A gantry drags its cables in a chain beside it, and this part ties the chain's moving end to the saddle that carries the gantry's beam. Measured from the face on which the beam stands and the saddle's outer end, the chain's middle runs 34 mm outside, parallel to the travel; its end connector is 54 mm wide, with its top 121 mm up and two M4 inserts there, 28 mm apart across the chain. The beam's foot leaves the last 53 mm of the saddle free, a fixed side panel stands 70 mm outside, and at the motors' peak the gantry reaches 1800 N/50 kg = 36 m/s², so that a chain taken as 1 kg with its lines pulls 36 N along the travel, 100 mm above the saddle; 120 brackets are needed a year.

The connector's top lies 121 mm above the saddle and to its side, so the bracket is a Z: a foot on the saddle, an upright, and an arm over the connector. Two bends in a 40 mm wide strip make that, where milling would cut away most of a block.

The upright stands flush with the saddle's end, which leaves 7 mm to the connector. The arm ends 58 mm outside the saddle, 12 mm short of the side panel.

The sheet is 3 mm 5052-H32, laser cut and anodised. It takes the 4 mm inside radius without cracking, which 6061-T6 may not. The chain's pull twists the foot between the upright and its two screws: 3 x 36 x 100/(40 x 3²) = 30 MPa, against a shear yield of about 110 MPa.

The model, in build123d:

```python
"""Y chain bracket. The face on which the beam stands is at z = 1060, and the saddle's outer end at x = 668; y runs along the travel, from the beam's middle."""

from typing import NamedTuple
from build123d import *

RIGHT = (1, 0, 0)
BACK = (0, 1, 0)
UP = (0, 0, 1)
CLEARANCE = {3: 3.4, 4: 4.5, 5: 5.5, 6: 6.6, 8: 9, 10: 11, 16: 17.5}
CAP_HEAD = {3: (5.5, 2.5), 4: (7, 3), 5: (8.5, 4), 6: (10, 5), 8: (13, 6), 10: (16, 8), 16: (24, 14)}  # across, key


class Screws(NamedTuple):
    """A set of like screws: the heads bear at seats and face out, grip is what they clamp, sink the counterbore's depth."""
    d: int
    length: int
    grip: float
    out: tuple
    seats: list
    sink: float = 0
    head: str = "Cap"


def about(half, middle=0):
    return (middle - half, middle + half)


def grid(xs, ys, zs):
    xs, ys, zs = (v if isinstance(v, (list, tuple)) else [v] for v in (xs, ys, zs))
    return [(x, y, z) for x in xs for y in ys for z in zs]


SHEET = 2
BRIDGE_TOP = 1000
MOTOR_H = 40
SADDLE_X = (498, 668)
SADDLE_Z = (BRIDGE_TOP + MOTOR_H, BRIDGE_TOP + MOTOR_H + 20)
CHAIN_OUT = (23, 48)
CHAIN_R = 75
CHAIN_END = 30
CHAIN_H = 2 * CHAIN_R + CHAIN_OUT[0]
Y_CHAIN_X = 702
BRACKET_T = 3
Y_BRACKET_SCREWS = Screws(4, 10, BRACKET_T, UP, grid(645, about(12, -CHAIN_END / 2), SADDLE_Z[1] + BRACKET_T), head="Button")
CONNECTOR_T = 8
CONNECTOR_TOP = CHAIN_H + CONNECTOR_T
CONNECTOR_SCREWS = Screws(4, 10, BRACKET_T, UP, grid(-CHAIN_END / 2, about(14), CONNECTOR_TOP + BRACKET_T), head="Button")  # about the upper run's last pin
BRACKET_W, BRACKET_R, BRACKET_RISE = 40, 4, CONNECTOR_TOP + BRACKET_T / 2
Y_CONNECTOR_SCREWS = CONNECTOR_SCREWS._replace(seats=[(Y_CHAIN_X + across, along, BRIDGE_TOP + z) for along, across, z in CONNECTOR_SCREWS.seats])
Y_BRACKET = [(SADDLE_X[1] - 32, SADDLE_Z[1] + BRACKET_T / 2), (SADDLE_X[1] - BRACKET_T / 2, SADDLE_Z[1] + BRACKET_T / 2, BRACKET_R),
             (SADDLE_X[1] - BRACKET_T / 2, BRIDGE_TOP + BRACKET_RISE, BRACKET_R), (Y_CHAIN_X + CHAIN_OUT[1] / 2, BRIDGE_TOP + BRACKET_RISE)]
CUT = Mode.SUBTRACT
LOW = (Align.CENTER, Align.CENTER, Align.MIN)


def boss(places, way, d, length, mode=Mode.ADD):
    with Locations(*[Plane(p, z_dir=way).location for p in places]):
        Cylinder(d / 2, length, align=LOW, mode=mode)


def drill(places, way, d, depth):
    boss(places, way, d, depth, CUT)


def outline(points):
    """A sketch through (u, v) or (u, v, corner radius)."""
    with BuildSketch() as shape:
        Polygon(*[p[:2] for p in points], align=None)
        for u, v, radius in (p for p in points if len(p) == 3 and p[2]):
            fillet(shape.vertices().sort_by_distance((u, v, 0))[0], radius)
    return shape.sketch


def folded(path, t=SHEET):
    """The section of a bent sheet along its middle line; a third number is a bend's inside radius, which is else t."""
    points = [Vector(*p[:2]) for p in path]
    ways = [(b - a).normalized() for a, b in zip(points, points[1:])]
    faces = {1: [], -1: []}
    for given, point, before, after in zip(path, points, ways[:1] + ways, ways + ways[-1:]):
        mitre = Vector(0, 0, 1).cross(before + after) * (t / 2 / (1 + before.dot(after)))
        turn, radius = before.cross(after).Z, given[2] if len(given) == 3 else t
        for side, face in faces.items():
            corner = point + mitre * side
            face.append((corner.X, corner.Y, 0 if abs(turn) < 1e-6 else radius if turn * side > 0 else radius + t))
    return outline(faces[-1] + faces[1][::-1])


def prism(axis, span, sketch, mode=Mode.ADD):
    """Extrudes a sketch over a span of an axis. Its (u, v) are (y, z) along X, (x, z) along Y and (x, y) along Z."""
    plane, way = {"X": (Plane.YZ, RIGHT), "Y": (Plane.XZ, BACK), "Z": (Plane.XY, UP)}[axis]
    extrude(Pos(Vector(way) * min(span)) * (plane * sketch), abs(span[1] - span[0]), dir=way, mode=mode)


def under(screws, depth):
    return [tuple(Vector(p) - Vector(screws.out) * depth) for p in screws.seats]


def clear(*sets):
    """Clearance holes and counterbores for screws that pass through the part."""
    for s in sets:
        drill(under(s, s.grip), s.out, CLEARANCE[s.d], s.grip)
        if s.sink:
            drill(s.seats, s.out, CAP_HEAD[s.d][0] + 1, s.sink)


with BuildPart() as bracket:
    prism("Y", about(BRACKET_W / 2, -CHAIN_END / 2), folded(Y_BRACKET, BRACKET_T))
    clear(Y_BRACKET_SCREWS, Y_CONNECTOR_SCREWS)

result = bracket.part
```
